As a cart's axle chain wears, its lower run has to be lifted in the middle. This bracket carries the plastic rubbing block that does it. Datum: the inner face of the hull's wall plate, with heights from the ground.

The block is 76 long along the chain. It covers 25 to 57 from the wall and is held by two M5 screws from above, 32.5 out and 28 apart. Its underside is 115 up for a new chain. The wall has two upright slots for M8 bolts, 48 apart. The bolts start 162 up and can rise 44, and they are turned from outside the hull. The hull's floor is 107 up, and a guard hangs 64 from the wall.

At full lift the chain presses down with 1.3 kN, 47.6 from the wall. It is damp and oily there. Sixty a year.

This is a cantilever that must slide up a wall and stay put. An angle folded from one S355 plate does it: a 67 high leg against the wall and a foot reaching 57 out, both 76 wide. That leaves 7 to the guard.

The weakest section runs across the two nut holes in the leg. The load bends it with 1.3 kN x 44.6 mm = 58 N m. With 55 mm of width left and 6 mm of thickness, the stress is at most 58,000/330 = 176 MPa, half the yield.

The 6 mm foot also takes the M5 threads directly. M8 nuts are pressed into 10.5 holes in the leg, so one person can set the height from outside. The bend has a 10 mm inner radius. The foot's underside starts 2 above the hull's floor. Zinc plating protects it.

The part in CadQuery (millimetres):

```python
"""Tensioner.

x runs along the chain, y up from the foot's underside (109 above the ground at the lowest setting), z from the wall's inner face into the hull.
HULL_X, PILLAR_X, DOUBLER_X, SHOE_X and the first numbers in SHOE_SCREWS count from the cart's middle; the wall's inner face is at 183 there.
"""

import cadquery as cq

SHEET = 2
HULL_X = 190
DOUBLER_T = 5
CLINCH = {4: (5.4, 7.9, 2), 5: (6.4, 8.7, 2), 6: (8.7, 11, 4), 8: (10.5, 12.7, 5.5)}  # hole, body, height
PILLAR_L = 50
PILLAR_X = HULL_X - SHEET - DOUBLER_T - PILLAR_L
TENSIONER_T = 6
TENSIONER_R = 10
TENSIONER_W = 76
TENSIONER_H = 67
TENSIONER_Z = 109
TENSIONER_BOLT_Z = 162
TENSIONER_BOLTS = [(-24, TENSIONER_BOLT_Z), (24, TENSIONER_BOLT_Z)]
SHOE_X = 126
SHOE_SCREWS = [(150.5, -14), (150.5, 14)]


def moved(spots, dx=0, dy=0):
    return [(x + dx, y + dy) for x, y in spots]


DOUBLER_X = PILLAR_X + PILLAR_L

t, x, heel = TENSIONER_T, TENSIONER_W / 2, TENSIONER_T + TENSIONER_R
toe = DOUBLER_X - SHOE_X
angle = (
    cq.Workplane("YZ")
    .moveTo(TENSIONER_H, 0)
    .lineTo(TENSIONER_H, t)
    .lineTo(heel, t)
    .tangentArcPoint((t, heel), relative=False)
    .lineTo(t, toe)
    .lineTo(0, toe)
    .lineTo(0, heel)
    .tangentArcPoint((heel, 0), relative=False)
    .close()
    .extrude(x, both=True)
)
angle = angle.edges("|Z and >Y").fillet(10)
angle = angle.edges("|Y and >Z").fillet(5)

screws = (
    cq.Workplane("XZ")
    .pushPoints([(y, DOUBLER_X - at) for at, y in SHOE_SCREWS])
    .circle(5 / 2)  # M5
    .extrude(-t)
)
bolts = (
    cq.Workplane("XY")
    .pushPoints(moved(TENSIONER_BOLTS, 0, -TENSIONER_Z))
    .circle(CLINCH[8][0] / 2)
    .extrude(t)
)

result = angle.cut(screws).cut(bolts)
```
